- Holds a small motor and its gears in the shoe of a toy robot.
- Datum: wheel axle centre, at the motor's front face. Gears lie inward of it, motor and wheel outward.
- Gear centres, in a row from the axle: 8.5, 17.75, 27 and 36.25 mm (motor pinion). Tip diameters: axle gear 12.6, three middle gears 14.1, pinion 6.3 mm.
- The outward faces of the middle gears lie 5.35, 3.6 and 1.85 mm inward. They turn on 2 x 10 mm steel pins.
- Lid: closes the case 9 mm inward, with two 2 mm screws.
- Motor: 20.1 mm across, 15.1 mm over its flats, 25 mm long, front boss 6.1 mm.
- Shoe: its inner half bears on the lid, its outer half on the motor's rear end; between them they keep the motor in its cradle and the case in place.
- Axle: 2.5 mm steel, 220 rpm; a clutch hub begins 1.9 mm outward.
- Load: 31 mN m at the axle at most, so about 5 N on its gear's teeth.
- Greased, in household dust. 200,000 a year.

Gears on one side of a plate and motor on the other keep the drive short, and they suit a mould that opens along the axle. The core forms the gear chamber and the cavity forms the motor's cradle. All centres on this side come from one moulding; the lid holds the far ends of the pins, so its holes must match.

The plate is 1.6 mm thick. The pins sit in blind holes that leave a 0.6 mm floor on the motor's side, so they can't walk out. Round each pin a 3.8 mm spacer holds its gear at its own height: 3.65, 1.9 and 0.15 mm.

The cradle surrounds the can for 11 mm, and its flats stop the motor from turning. The axle runs in a 2.62 mm hole. A boss lengthens that bearing to 3.3 mm and ends 0.2 mm short of the clutch hub.

The loads are a few newtons, so ABS with walls of 0.9 mm (at the cradle's mouth) to 1.2 mm is enough with grease. The grease must be one that is safe for ABS: ester oils can crack it round the screws. The lid's screws stand beyond both ends of the row.

The part in CadQuery (millimetres):

```python
"""Gear case."""

import math
import cadquery as cq

RIB_DRAFT = 0.6
SMALL_BOSS, SMALL_PILOT = 4, 1.6  # a thread-forming screw's boss and pilot diameters
PIN_D = 2
MODULE = 0.5
SHIFT = 0.35
PINION_TEETH, WHEEL_TEETH, AXLE_TEETH = 10, 27, 24
GEAR_STEP = 1.75
GEAR_PLAY = 0.1
THRUST = 0.15
MOTOR_FACE = -7.4
CASE_PLATE = 1.6
CHAMBER = 7.4
CASE_WALL = 1.1
MOTOR_D = 20.1
MOTOR_FLATS = 15.1
MOTOR_BOSS_D = 6.1
CRADLE_L = 11
SPACER_D = 3.8
GEAR_PIN_L = 10
PIN_FLOOR = 0.6
WHEEL_FROM = -3.5
AXLE_D = 2.5


def slope(degrees):
    return math.tan(math.radians(degrees))


def post(x, diameter, z0, z1, draft=RIB_DRAFT):
    """A round post of that diameter at z0, narrowing toward z1 by its draft."""
    base, axis, high = cq.Vector(x, 0, z0), cq.Vector(0, 0, z1 - z0), abs(z1 - z0)
    if draft:
        solid = cq.Solid.makeCone(diameter / 2, diameter / 2 - high * slope(draft), high, base, axis)
    else:
        solid = cq.Solid.makeCylinder(diameter / 2, high, base, axis)
    return cq.Workplane(obj=solid)


def drawn(outline, grow, z0, z1, draft=RIB_DRAFT):
    """An outline at z0 carried to z1, narrowing by its draft (widening, if that is negative)."""
    end = grow - abs(z1 - z0) * slope(draft)
    return cq.Workplane(obj=cq.Solid.makeLoft([outline(grow, z0).val(), outline(end, z1).val()], True))


GEAR_AT = [0] + [MODULE * (AXLE_TEETH + PINION_TEETH) / 2 + k * MODULE * (WHEEL_TEETH + PINION_TEETH) / 2 for k in range(4)]  # axle, three compound gears, motor
CHAMBER_TOP = MOTOR_FACE - CASE_PLATE
LID_Z = CHAMBER_TOP - CHAMBER
GEAR_PIN_Z = MOTOR_FACE - PIN_FLOOR
LID_SCREWS = (-9.6, GEAR_AT[-1] + 6.2)
GEAR_Z = [CHAMBER_TOP - THRUST - GEAR_PLAY - k * GEAR_STEP for k in (3, 2, 1, 0)]  # faces toward the plate: axle gear, compound gears


def tip_radius(teeth, shift):
    return MODULE * (teeth / 2 + 1 + shift)


def lobe_radii(grow):
    """The radii of the chamber's lobes: axle gear, compound gears, motor's pinion."""
    gears = ((AXLE_TEETH, -SHIFT), (WHEEL_TEETH, -SHIFT), (PINION_TEETH, SHIFT))
    return [tip_radius(teeth, shift) + 0.35 + grow for teeth, shift in gears]


def crossing(x0, r0, x1, r1):
    """The upper point where two circles centred on the x axis meet."""
    along = ((x1 - x0) ** 2 + r0**2 - r1**2) / (2 * (x1 - x0))
    return x0 + along, math.sqrt(r0**2 - along**2)


def midway(x, radius, start, end):
    """The middle of the short arc round (x, 0) from start to end."""
    out = cq.Vector(start[0] + end[0] - 2 * x, start[1] + end[1], 0).normalized() * radius
    return x + out.x, out.y


def symmetric(upper, left, right, z):
    """A closed outline from its upper half and the tips of its end arcs. Between the corners stands a point on the arc, or None for a line."""
    lower = [point and (point[0], -point[1]) for point in reversed(upper)]
    path = [*upper, (right, 0), *lower, (left, 0), upper[0]]
    outline = cq.Workplane("XY", origin=(0, 0, z)).moveTo(*path[0])
    for via, end in zip(path[1::2], path[2::2]):
        outline = outline.threePointArc(via, end) if via else outline.lineTo(*end)
    return outline.close()


def wheel_lobes(grow):
    """The upper edge of the chamber round the compound gears."""
    axle, wheel, pinion = lobe_radii(grow)
    first, last = GEAR_AT[1], GEAR_AT[3]
    start = crossing(GEAR_AT[0], axle, first, wheel)
    end = crossing(last, wheel, GEAR_AT[-1], pinion)
    return [
        start,
        midway(first, wheel, start, (first, wheel)),
        (first, wheel),
        None,
        (last, wheel),
        midway(last, wheel, (last, wheel), end),
        end,
    ]


def chamber_outline(grow, z):
    """The gear chamber: a lobe for each gear."""
    axle, _, pinion = lobe_radii(grow)
    return symmetric(wheel_lobes(grow), GEAR_AT[0] - axle, GEAR_AT[-1] + pinion, z)


def case_outline(grow, z):
    """The chamber's wall, with a boss for a lid screw at each end."""
    axle, _, pinion = lobe_radii(CASE_WALL + grow)
    wheels = wheel_lobes(CASE_WALL + grow)
    boss = (SMALL_BOSS + 0.6) / 2 + grow
    left, right = LID_SCREWS
    axle_side = (GEAR_AT[0] - math.sqrt(axle**2 - boss**2), boss)
    motor_side = (GEAR_AT[-1] + math.sqrt(pinion**2 - boss**2), boss)
    upper = [
        (left, boss),
        None,
        axle_side,
        midway(GEAR_AT[0], axle, axle_side, wheels[0]),
        *wheels,
        midway(GEAR_AT[-1], pinion, wheels[-1], motor_side),
        motor_side,
        None,
        (right, boss),
    ]
    return symmetric(upper, left - boss, right + boss, z)


def motor_outline(grow, z):
    x, radius, flat = GEAR_AT[-1], MOTOR_D / 2 + grow, MOTOR_FLATS / 2 + grow
    half = math.sqrt(radius**2 - flat**2)
    return symmetric([(x - half, flat), None, (x + half, flat)], x - radius, x + radius, z)


def make_gear_case():
    """A plate with the gear chamber on one side and the motor's cradle on the other. The origin lies on the axle, 7.4 outward of the motor's front face; z runs outward."""
    case = (
        case_outline(0, CHAMBER_TOP)
        .extrude(CASE_PLATE)
        .union(motor_outline(CASE_WALL + 0.1, CHAMBER_TOP).extrude(CASE_PLATE))
        .union(drawn(case_outline, 0, CHAMBER_TOP, LID_Z))
        .union(drawn(motor_outline, CASE_WALL + 0.1, MOTOR_FACE, MOTOR_FACE + CRADLE_L))
        .union(post(0, AXLE_D + 3, MOTOR_FACE, WHEEL_FROM - 2.2))  # the axle's bearing, greased like the others
        .cut(drawn(chamber_outline, -0.08, CHAMBER_TOP, LID_Z, -RIB_DRAFT))
        .cut(drawn(motor_outline, 0.06, MOTOR_FACE, MOTOR_FACE + CRADLE_L, -RIB_DRAFT))
    )
    for x, z in zip(GEAR_AT[1:], GEAR_Z[1:]):
        case = case.union(post(x, SPACER_D, CHAMBER_TOP, z + GEAR_PLAY))
    for x, diameter in ((0, AXLE_D + 0.12), (GEAR_AT[-1], MOTOR_BOSS_D + 0.1)):
        case = case.cut(post(x, diameter, LID_Z, WHEEL_FROM, 0))
    # The gears' pins lie captive in blind holes of case and lid.
    for x in GEAR_AT[1:4]:
        case = case.cut(post(x, PIN_D + 0.03, GEAR_PIN_Z, GEAR_PIN_Z - GEAR_PIN_L - 0.1, 0))
    for x in LID_SCREWS:
        case = case.cut(post(x, SMALL_PILOT, LID_Z, CHAMBER_TOP))
    return case


result = make_gear_case()
```
